**Background:** The left side of a machining centre's enclosure is split at waist height. This is the lower part; it keeps coolant in and carries the wall above.

**Requirements** (y from the enclosure's front face, z from the floor, depth inward from the wall's outer face)
- Below: a frame tube with its top at z = 370 mm. Above: the upper wall, from z = 772 mm. Both have M5 threads at y = 190, 820 and 1450, 19 mm deep.
- Front: a corner post's flange at y = 70, with an M5 thread at z = 470, 19 mm deep.
- Rear: a corner sheet's flange, whose back is at y = 1663, with an M5 thread at z = 470, 17 mm deep.
- Upper wall, side door and their share of the roof weigh about 1 kN.
- The outer face must be smooth, with no screws in it.
- Coolant and chips inside. 120 a year.

A flat sheet with its four edges turned in gives a smooth face outside and a flange toward each of the four neighbours. It is laser cut from 2 mm DC01, bent and powder coated.

The face is 1595 mm long and 402 mm high. The flanges are 30 mm deep, so the screws, 17 to 19 mm in, sit well on them. Eight holes of 5.5 mm match the neighbours' threads: three below, three above, one at each end. The flanges stop 4 mm short of the corners. All four can then be bent without touching, and nothing needs welding. But this leaves a hole of 4 × 4 mm at each corner, which runs on between the flanges' ends, and flanges that met their neighbours bare would let coolant out too. So when the wall is fitted, all four flanges are laid on a bead of coolant-proof polyurethane sealant. The corner holes are filled with it over the flanges' whole depth of 30 mm, and wiped flush with the outer face. A wall that is taken off later must be cut free and sealed afresh.

The wall above presses with 1000 / (1595 × 2) = 0.3 N/mm². A sheet of this height buckles at about 190,000 × (2 / 402)² = 4.7 N/mm², so 2 mm is enough without a rib.

The rear flange lies behind the corner sheet's, and its screw is driven from the back. The other screws are driven from inside the enclosure.

The part in build123d (millimetres):

```python
"""Left lower wall. x = 0 is the machine's middle, so the wall's outer face lies at x = -1350. It is drawn as the right wall and then mirrored."""

import math
from functools import cache
from typing import NamedTuple
from build123d import *

HALF_WIDTH = 1350
SHEET = 2
ADD = Mode.ADD
CUT = Mode.SUBTRACT
RIGHT = (1, 0, 0)
REAR = (0, 1, 0)
UP = (0, 0, 1)
DOWN = (0, 0, -1)
WAY = {"X": RIGHT, "Y": REAR, "Z": UP}


def across(axis, at):
    """The sketch plane across an axis. Its coordinates are (y, z), (x, z) or (x, y)."""
    return {"X": Plane.YZ.offset(at), "Y": Plane.XZ.offset(-at), "Z": Plane.XY.offset(at)}[axis]


def facing(way, point):
    """A place whose z points along a way."""
    return Plane(point, x_dir=REAR if way[0] else RIGHT, z_dir=way).location


def polar(radius, degrees):
    return radius * math.cos(math.radians(degrees)), radius * math.sin(math.radians(degrees))


def on_circle(diameter, count, start=0):
    return [polar(diameter / 2, start + 360 * k / count) for k in range(count)]


def row(count, pitch, middle=0):
    return [middle + (k - (count - 1) / 2) * pitch for k in range(count)]


def outline(plane, corners):
    """A sketch through corners (u, v), or (u, v, radius) where they are rounded."""
    with BuildSketch(plane) as shape:
        Polygon(*[p[:2] for p in corners], align=None)
        for radius in sorted({p[2] for p in corners if len(p) > 2}):
            spots = [p for p in corners if p[2:] == (radius,)]
            fillet([v for v in shape.vertices() if any(math.dist((v.X, v.Y), p[:2]) < 1e-4 for p in spots)], radius)
    return shape.sketch


def prism(axis, start, end, corners, mode=ADD):
    extrude(outline(across(axis, start), corners), end - start, dir=WAY[axis], mode=mode)


def hexagon(start, end, flats, mode=ADD):
    prism("Z", start, end, on_circle(flats / math.cos(math.pi / 6), 6), mode)


def turned(corners, mode=ADD):
    """A section of (radius, z) revolved about z."""
    revolve(outline(Plane.XZ, corners), Axis.Z, mode=mode)


def beside(path, gap):
    """The line that runs a gap to the left of a path."""
    ways = [(Vector(b[:2]) - Vector(a[:2])).normalized() for a, b in zip(path, path[1:])]
    lefts = [Vector(-w.Y, w.X) for w in ways]
    mitres = [(a + b) / (1 + a.dot(b)) for a, b in zip(lefts[:1] + lefts, lefts + lefts[-1:])]
    return [(p[0] + gap * m.X, p[1] + gap * m.Y) for p, m in zip(path, mitres)]


def fold(axis, start, end, path, t=SHEET):
    """Bent sheet. The path is the face that is outside at the first bend; the inside radius is t, or a corner's third number."""
    turns = [math.copysign(1, (b[0] - a[0]) * (c[1] - b[1]) - (b[1] - a[1]) * (c[0] - b[0])) for a, b, c in zip(path, path[1:], path[2:])]
    near, far = [p[:2] for p in path], beside(path, turns[0] * t)
    for k, turn in enumerate(turns, 1):
        radius = path[k][2] if len(path[k]) > 2 else t
        near[k] += (radius + t * (turn == turns[0]),)
        far[k] += (radius + t * (turn != turns[0]),)
    prism(axis, start, end, near + far[::-1])


def pan(axis, face, rim, u, v, t=SHEET):
    """A sheet across an axis, its outside at face, with four flanges that reach to rim."""
    first, second = (name for name in "XYZ" if name != axis)
    for along, other, span, length in ((second, first, u, v), (first, second, v, u)):
        path = [(span[0], rim), (span[0], face), (span[1], face), (span[1], rim)]
        fold(along, length[0] + 2 * t, length[1] - 2 * t, [p if other < axis else p[::-1] for p in path], t)


CAP, BUTTON, HEX = "ISO4762", "ISO7380", "ISO4017"
SCREW_NAMES = {CAP: "Cap screw", BUTTON: "Button screw", HEX: "Hexagon screw"}
HEADS = {CAP: {3: (5.5, 3, 2.5), 4: (7, 4, 3), 5: (8.5, 5, 4), 6: (10, 6, 5), 8: (13, 8, 6), 10: (16, 10, 8), 12: (18, 12, 10), 16: (24, 16, 14), 20: (30, 20, 17)},
         BUTTON: {4: (7.6, 2.2, 2.5), 5: (9.5, 2.75, 3), 6: (10.5, 3.3, 4), 8: (14, 4.4, 5)}, HEX: {6: (11, 4, 10), 8: (14.4, 5.3, 13)}}  # across, high, key
CLEARANCE = {3: 3.4, 4: 4.5, 5: 5.5, 6: 6.6, 8: 9, 10: 11, 12: 13.5, 16: 17.5, 20: 22}  # ISO 273, medium
COUNTERBORE = {4: 8, 5: 10, 6: 11, 8: 15, 10: 20, 12: 20, 16: 26, 20: 33}


class Screws(NamedTuple):
    """Like screws of one joint. A place is the middle of the face under the head; grip is what the shank passes freely."""
    standard: str
    d: int
    length: int
    grip: float
    places: list

    def piece(self):
        return f"{SCREW_NAMES[self.standard]} M{self.d}x{self.length}"

    def at(self, *frames):
        return self._replace(places=[frame * place for frame in frames for place in self.places])

    def within(self, frame):
        return self.at(frame.inverse())

    def ways(self):
        return [tuple(round(c, 6) + 0.0 for c in place.z_axis.direction) for place in self.places]

    def both_sides(self):
        twins = [facing((-w[0], w[1], w[2]), (-p.position.X, p.position.Y, p.position.Z)) for p, w in zip(self.places, self.ways())]
        return self._replace(places=self.places + twins)

    def also(self, way, points):
        return self._replace(places=self.places + [facing(way, p) for p in points])

    def copies(self):
        return [place * make_screw(self.standard, self.d, self.length) for place in self.places]


def buttons(way, points, d=5, length=10, grip=SHEET):
    return Screws(BUTTON, d, length, grip, []).also(way, points)


def clear(*sets, sink=0):
    """Clearance holes, counterbored where the heads are sunk."""
    for screws in sets:
        with Locations(*screws.places):
            Cylinder(CLEARANCE[screws.d] / 2, screws.grip, align=(Align.CENTER, Align.CENTER, Align.MAX), mode=CUT)
            if sink:
                Cylinder(COUNTERBORE[screws.d] / 2, sink, align=(Align.CENTER, Align.CENTER, Align.MIN), mode=CUT)


@cache
def make_screw(standard, d, length):
    head, high, key = HEADS[standard][d]
    crown = [(head / 2, 0.9 * high), (0.45 * head, high)] if standard == CAP else [(head / 2, 0.15 * high), (0.42 * head, 0.65 * high, 0.4 * d), (0.6 * key, high)]
    with BuildPart() as screw:
        shank = [(0, -length), (d / 2 - 0.5, -length), (d / 2, 0.5 - length), (d / 2, 0)]
        if standard == HEX:
            turned([*shank, (0, 0)])
            hexagon(0, high, key)
        else:
            turned([*shank, (head / 2, 0), *crown, (0, high)])
            hexagon(0.45 * high, high, key, CUT)
    return screw.part


PLINTH_Z = (20, 370)
POST = 70
SILL = 772
WALL_END = 1665
RETURN = 30
SCREW_IN = 19
WALL_LINE = HALF_WIDTH - SCREW_IN
WALL_FOOT_SCREWS = buttons(UP, [(WALL_LINE, y, PLINTH_Z[1] + SHEET) for y in row(3, 630, 820)]).both_sides()
WALL_SEAM_SCREWS = buttons(DOWN, [(WALL_LINE, y, SILL - SHEET) for y in row(3, 630, 820)]).both_sides()
POST_HEIGHTS = (470, 900, 1500, 2080)
POST_SIDE_SCREWS = buttons(REAR, [(WALL_LINE, POST + SHEET, z) for z in POST_HEIGHTS]).both_sides()
CORNER_SCREWS = buttons(REAR, [(WALL_LINE + 2, WALL_END, z) for z in POST_HEIGHTS]).both_sides()


@cache
def make_right_lower_wall():
    with BuildPart() as wall:
        pan("X", HALF_WIDTH, HALF_WIDTH - RETURN, (POST, WALL_END), (PLINTH_Z[1], SILL))  # flanges and open corners are sealed when it is fitted
        clear(WALL_FOOT_SCREWS, WALL_SEAM_SCREWS, POST_SIDE_SCREWS, CORNER_SCREWS)
    return wall.part


piece = make_right_lower_wall()

with BuildPart() as mirrored:
    add(piece)
    mirror(about=Plane.YZ, mode=Mode.REPLACE)

result = mirrored.part
```
